The table of a linear stage carries the customer's tooling, up to 30 kg, and takes 722 N along the travel. Positions are from its centre; "front" is the motor end.

On top: four M6 threads, 80 apart along and 60 across, on a face with nothing standing proud.

Underneath: two supports, each 40 square, centred 28 back and 30 either side. M4 screws go through them on a 26 mm square. A drive housing is centred 28 forward, with M5 threads 40 across by 24 along. The top of a flange, 27 wide, comes level with the underside from 46 to 56 forward and must not touch.

At the back end of travel the table strikes a plate, 80 wide, that overlaps the lower 2 mm of its end, with up to 1,020 N. Plugs on the guides reach 58 back and must not hit first.

Width is limited to 110 and thickness to 20. Indoor use, 1,200 a year.

Only the back half is held up by guides, so I check the front as an overhang. With 30 kg on the two front threads, 294 N acts 48 mm ahead of the supports: 14 N m on a section 100 x 10, or 8.5 MPa. Ten millimetres of 6061-T6 is plenty, and it leaves room to sink the screw heads 6 deep with 4 mm under them.

The table is 120 long, so its end lies 60 back and meets the stop 2 mm before the plugs would. The lower edge has only a 0.3 chamfer, since just 2 mm of height makes the contact.

It is 100 wide, level with the outer edges of the supports. Under the front end a relief 40 wide, 15 long and 0.5 deep clears the flange.

The plate is milled, with all holes cut from the top in one set-up. The M6 threads go right through, but the two at the back open onto the supports, so tooling screws there may enter only 10 mm.

The part in build123d (millimetres):

```python
"""Table."""

from build123d import *

CLEARANCE = {2.5: 2.7, 3: 3.4, 4: 4.5, 5: 5.5}
EDGE = 0.8  # chamfer round the upper face
FINE_EDGE = 0.3  # the same round the lower face, where little height is left to meet the stop
LEAD_IN, SEAT_LEAD_IN = 0.3, 0.5  # chamfers at the mouths of holes, and of the M6 threads on top
CORNER = 1  # radius on the short edges of milled pieces
CELL = 20
CORE_X = [CELL * (i - 1.5) for i in range(4)]
RAIL_X = CORE_X[-1]
GUIDE_HOLES = 26
TABLE_L = 120
TABLE_W = 100
TABLE_T = 10
WORK_HOLES = (60, 80)  # four M6 for the load
TABLE_BORE_M4, TABLE_BORE_M5, TABLE_BORE_DEPTH = 8, 9.5, 6
RELIEF_W, RELIEF_L, RELIEF_DEPTH, RELIEF_R = 40, 15, 0.5, 9  # under the table's end, over the nut's flange
CARRIAGE_OFFSET = 28  # guide blocks this far behind the table's middle, nut housing as far ahead
HOUSING_HOLES = (40, 24)
MAX = (Align.CENTER, Align.CENTER, Align.MAX)


def grid(across, along, x=0, y=0):
    """Four corners of a rectangle about (x, y), in the order a tool goes round them."""
    return [(x + i * across / 2, y + j * along / 2) for i, j in ((-1, -1), (1, -1), (1, 1), (-1, 1))]


TABLE_GUIDE_HOLES = [p for x in (-RAIL_X, RAIL_X) for p in grid(GUIDE_HOLES, GUIDE_HOLES, x, -CARRIAGE_OFFSET)]
TABLE_HOUSING_HOLES = grid(*HOUSING_HOLES, 0, CARRIAGE_OFFSET)
TABLE_WORK_HOLES = grid(*WORK_HOLES)


def top(z):
    """A face that looks up, at height z."""
    return Plane.XY.offset(z)


def underside(z=0):
    """A face that looks down; x stays as it is and y turns round."""
    return Plane(origin=(0, 0, z), x_dir=(1, 0, 0), z_dir=(0, 0, -1))


def flipped(points):
    return [(x, -y) for x, y in points]


def holes(face, points, d, depth, lead_in=LEAD_IN):
    """Flat-bottomed holes with chamfered mouths, sunk into the part being built."""
    with Locations(face), Locations(*points):
        Cylinder(d / 2, depth, align=MAX, mode=Mode.SUBTRACT)
        if lead_in:
            Cone(d / 2, d / 2 + lead_in, lead_in, align=MAX, mode=Mode.SUBTRACT)


def slab(width, length, thickness, y=0, edges=(EDGE, EDGE), corner=CORNER):
    """A plate on z = 0 with rounded corners, its lower and upper face chamfered."""
    with BuildPart() as plate:
        with BuildSketch(), Locations((0, y)):
            RectangleRounded(width, length, corner)
        extrude(amount=thickness)
        for layer, edge in zip((0, -1), edges):
            chamfer(plate.edges().group_by(Axis.Z)[layer], edge)
    return plate.part


blank = slab(TABLE_W, TABLE_L, TABLE_T, edges=(FINE_EDGE, EDGE))
with BuildPart() as table:
    add(blank)
    for d, bore, points in ((4, TABLE_BORE_M4, TABLE_GUIDE_HOLES), (5, TABLE_BORE_M5, TABLE_HOUSING_HOLES)):
        holes(top(TABLE_T), points, bore, TABLE_BORE_DEPTH)
        holes(underside(), flipped(points), CLEARANCE[d], TABLE_T)
    holes(top(TABLE_T), TABLE_WORK_HOLES, 6, TABLE_T, SEAT_LEAD_IN)
    holes(underside(), TABLE_WORK_HOLES, 6, TABLE_T)
    with BuildSketch(), Locations((0, TABLE_L / 2)):
        RectangleRounded(RELIEF_W, 2 * RELIEF_L, RELIEF_R)
    extrude(amount=RELIEF_DEPTH, mode=Mode.SUBTRACT)

result = table.part
```
